Carry a 100 x 60 mm circuit board behind a chiller wall and cover the wall's 90 x 22 mm opening, centred between two M3 screws 106 mm apart.

Origin: middle of the board's rear edge, top face; y towards the wall, z up. In mm:
- Wall screws: z 7.2.
- Four swage standoffs (spigot 4.2, knurl 4.5), shoulders at z −7.6: (±45, 5), (±43.5, 55).
- Network connector: x 34, z 7.8. Shoulder bears at y 61; 12 neck, upright flats 10.5 apart, nut outside.
- At z 6.1: two lamps, diameter 3, at x −35.5 and −28.8; three screwdriver-turned rotors, diameter 4.4, at x −15.3, 0 and 11, each needing ten position marks, zero up.

The board shifts 0.35 during fitting. Loads: 40 N down at (−23.5, −8.5); 100 N pushing the connector inwards. Clean, dry air. Limit 90 g. We need 1,000 a year, tooling repaid within one.

A thumb load 70 mm from the wall decides the sheet. I use 1.2 mm S235, laser cut and bent once, so there is no tool to repay. The panel's two ears, 25 mm high, carry 40 x 70 = 2,800 N mm as twist. Shared equally, that is equivalent to about 200 MPa, against 235 MPa yield. The nearer ear takes more, and the 100 N push bends the panel beside the connector; both need a test. Sheet of 1.5 mm would weigh 97 g; this weighs 78 g.

The panel is 115 x 30 mm, to reach past the wall screws. Its ears start 2 mm above the bend. The floor ends in two 10 mm arms under the rear standoffs.

Rotor openings of 6 mm and lamp openings of 4.2 mm leave more than the board's 0.35 mm shift. The connector's opening has flats 10.65 mm apart, which stop it turning under its nut. The laser engraves the ticks; zinc plating follows deburring.

CAD program (FreeCAD, mm):

```python
"""Bracket. x and y are the brief's; z = 0 is the floor's underside, 8.8 below the board's top face."""

import FreeCAD as App
import Part
from FreeCAD import Vector

BOARD_W = 100
BOARD_T = 1.6
NEAR_POSTS = [(-45, 5), (45, 5)]
FAR_POSTS = [(-43.5, 55), (43.5, 55)]
POSTS = NEAR_POSTS + FAR_POSTS
POST_H = 6
SPIGOT_D = 4.2
SHEET, BEND_R = 1.2, 1.8
PANEL_W, PANEL_H, PANEL_Y, CORNER = 115, 30, 61, 1
EAR_H, EAR_R = 25, 1.5  # the panel's ears run out in a radius above the bend
FIXING_D, FIXING_SPAN, FIXING_DOWN = 3.4, 106, 14
ARM = 10
BOARD_UP = SHEET + POST_H + BOARD_T
DIAL_H = 6.1
SWITCH_XS = (-15.3, 0, 11)
ROTOR_HOLE = 6
DIAL_PLACES = [(x, BOARD_UP + DIAL_H) for x in SWITCH_XS]
TICKS, TICK_R, TICK_L, ZERO_L, TICK_W = 10, 3.6, 1.2, 3.5, 0.15
LAMP_XS = (-35.5, -28.8)
LAMP_HOLE = 4.2
PORT_X = 34
PORT_H = 7.8
PORT_HOLE = 12.5
PORT_HOLE_AF = 10.65


def edges_at(shape, points):
    """The edges of the shape that have their middles at the points."""
    return [e for e in shape.Edges if any((e.CenterOfMass - p).Length < 1e-4 for p in points)]


def panel_hole(x, z, diameter):
    """A cylinder through the panel's sheet."""
    return Part.makeCylinder(diameter / 2, SHEET, Vector(x, PANEL_Y, z), Vector(0, 1, 0))


bend = BEND_R + SHEET
outside = PANEL_Y + SHEET
half = BOARD_W / 2
inner = half - ARM

# floor
floor_end = PANEL_Y - BEND_R
floor = Part.makeBox(BOARD_W, floor_end, SHEET, Vector(-half, 0, 0))
floor = floor.cut(Part.makeBox(2 * inner, ARM, SHEET, Vector(-inner, 0, 0)))
floor = floor.makeFillet(SHEET, edges_at(floor, [Vector(x, ARM, SHEET / 2) for x in (-inner, inner)]))
floor = floor.makeFillet(
    SHEET / 2, edges_at(floor, [Vector(x, 0, SHEET / 2) for x in (-half, -inner, inner, half)])
)
floor = floor.cut([Part.makeCylinder(SPIGOT_D / 2, SHEET, Vector(x, y, 0)) for x, y in POSTS])

# bend
section = Part.Face(Part.makePolygon([
    Vector(-half, floor_end, 0),
    Vector(-half, floor_end, SHEET),
    Vector(half, floor_end, SHEET),
    Vector(half, floor_end, 0),
    Vector(-half, floor_end, 0),
]))
curve = section.revolve(Vector(0, floor_end, bend), Vector(1, 0, 0), 90)

# panel
middle = PANEL_Y + SHEET / 2
ear_z = PANEL_H - EAR_H
panel = Part.makeBox(PANEL_W, SHEET, EAR_H, Vector(-PANEL_W / 2, PANEL_Y, ear_z))
corners = [Vector(x, middle, z) for x in (-PANEL_W / 2, PANEL_W / 2) for z in (ear_z, PANEL_H)]
panel = panel.makeChamfer(CORNER, edges_at(panel, corners))
panel = panel.fuse(Part.makeBox(BOARD_W, SHEET, PANEL_H - bend, Vector(-half, PANEL_Y, bend)))
panel = panel.removeSplitter()
panel = panel.makeFillet(EAR_R, edges_at(panel, [Vector(x, middle, ear_z) for x in (-half, half)]))

holes = [panel_hole(x, PANEL_H - FIXING_DOWN, FIXING_D) for x in (-FIXING_SPAN / 2, FIXING_SPAN / 2)]
holes += [panel_hole(x, BOARD_UP + DIAL_H, LAMP_HOLE) for x in LAMP_XS]
holes += [panel_hole(x, z, ROTOR_HOLE) for x, z in DIAL_PLACES]

# two flats take the plug's torque
port_z = BOARD_UP + PORT_H
flats = Part.makeBox(
    PORT_HOLE_AF, SHEET, PANEL_H, Vector(PORT_X - PORT_HOLE_AF / 2, PANEL_Y, port_z - PANEL_H / 2)
)
holes.append(panel_hole(PORT_X, port_z, PORT_HOLE).common(flats))
panel = panel.cut(holes)

# engraved ticks of the dials, a long one at zero
ticks = []
for x, z in DIAL_PLACES:
    for i in range(TICKS):
        length = ZERO_L if i == 0 else TICK_L
        tick = Part.makeBox(length, 0.3, TICK_W, Vector(x + TICK_R, outside - 0.3, z - TICK_W / 2))
        ticks.append(tick.rotated(Vector(x, 0, z), Vector(0, -1, 0), 90 + i * 360 / TICKS))
panel = panel.cut(ticks)

result = floor.multiFuse([curve, panel]).removeSplitter()
Part.show(result)
```
